Each of the two posts of a balance-training frame stands on one elastic element that lets it lean in every direction. Design that element.

- Datum: the lower plug's flange face. The upper plug's shoulder lies 189 mm above it.
- The lower plug reaches 47.5 mm up into the element. The upper plug's lower end is 137.5 mm above the datum. Both have a 45.68 mm core, and their outer form will be cut to suit the element.
- A stiffening ring with a 74.6 mm bore must slide over the outside.
- Bending stiffness: about 500 N m/rad.
- Lean: 11 degrees every way. Against the ring, a hard push can reach 250 N m.
- Weight: 600 N down, settling less than 2 mm.
- It must not work loose from the plugs in daily use.
- 600 a year.

One open coil spring bends equally in all directions and needs no bearing. It is coiled from 15 mm spring steel wire at 60 mm mean diameter: eight turns at 20 mm pitch, 175 mm tall. Two turns grip the lower plug and one and a half the upper, leaving 4.5 free.

Wire bending and twist together give 2 / (π × 60 × 4.5 × (1/EI + 1/GJ)), about 520 N m/rad. Under 600 N it settles 1.2 mm. In free sway at 11 degrees each 5 mm gap closes by some 1.6 mm, so the coils stay apart.

Free sway needs 100 N m, or 300 MPa in the wire; 250 N m gives about 750 MPa. Hence hardening and peening; fatigue life still needs a test.

The bore is ground to 45.6 mm, 0.08 mm tight on the plugs, and the outside to 74.4 mm to clear the ring. A 5.3 mm hole through the wire near each tip takes a pin that stops it unscrewing.

CAD program (FreeCAD, mm):

```python
"""Main spring. Open coils, hardened, ground and shot-peened; screwing them on the plugs opens them a little, and a pin through each tip keeps them there."""

import math
import FreeCAD as App
import Part
from FreeCAD import Vector

SPRING_MEAN, SPRING_WIRE, SPRING_PITCH, SPRING_TURNS = 60, 15, 20, 8
SPRING_BORE, SPRING_D = 45.6, 74.4  # both ground, for the plugs and for the ring
WIRE_PIN_HOLE = 5.3
WIRE_PIN_TURN = 20
Z = Vector(0, 0, 1)


def polar(r, angle):
    return r * math.cos(math.radians(angle)), r * math.sin(math.radians(angle))


WIRE_PIN_TURNS = (WIRE_PIN_TURN, 360 * SPRING_TURNS - WIRE_PIN_TURN)


def wire_pin_hole(turn, foot, start, depth, d):
    """The hole through the wire so many degrees from its lower tip, from that diameter inward; the spring stands on z = foot."""
    out = Vector(*polar(1, turn), 0)
    at = out * (start / 2) + Z * (foot + SPRING_WIRE / 2 + SPRING_PITCH * turn / 360)
    return Part.makeCylinder(d / 2, depth, at, out * -1)


MAIN_SPRING_HOLES = [wire_pin_hole(turn, 0, SPRING_MEAN + SPRING_WIRE, SPRING_WIRE + 1, WIRE_PIN_HOLE) for turn in WIRE_PIN_TURNS]

helix = Part.makeHelix(SPRING_PITCH, SPRING_TURNS * SPRING_PITCH, SPRING_MEAN / 2)
helix.translate(Vector(0, 0, SPRING_WIRE / 2))

# Round wire with a flat ground on the inside and on the outside
center = Vector(SPRING_MEAN / 2, 0, SPRING_WIRE / 2)
half_width = (SPRING_D - SPRING_BORE) / 4
half_flat = math.sqrt((SPRING_WIRE / 2) ** 2 - half_width ** 2)
outer_top = center + Vector(half_width, 0, half_flat)
inner_top = center + Vector(-half_width, 0, half_flat)
inner_bottom = center + Vector(-half_width, 0, -half_flat)
outer_bottom = center + Vector(half_width, 0, -half_flat)
profile = Part.Wire([
    Part.Arc(outer_top, center + Z * (SPRING_WIRE / 2), inner_top).toShape(),
    Part.LineSegment(inner_top, inner_bottom).toShape(),
    Part.Arc(inner_bottom, center - Z * (SPRING_WIRE / 2), outer_bottom).toShape(),
    Part.LineSegment(outer_bottom, outer_top).toShape(),
])

spring = Part.Wire(helix).makePipeShell([profile], True, True)
for hole in MAIN_SPRING_HOLES:
    spring = spring.cut(hole)

result = spring
Part.show(result)
```
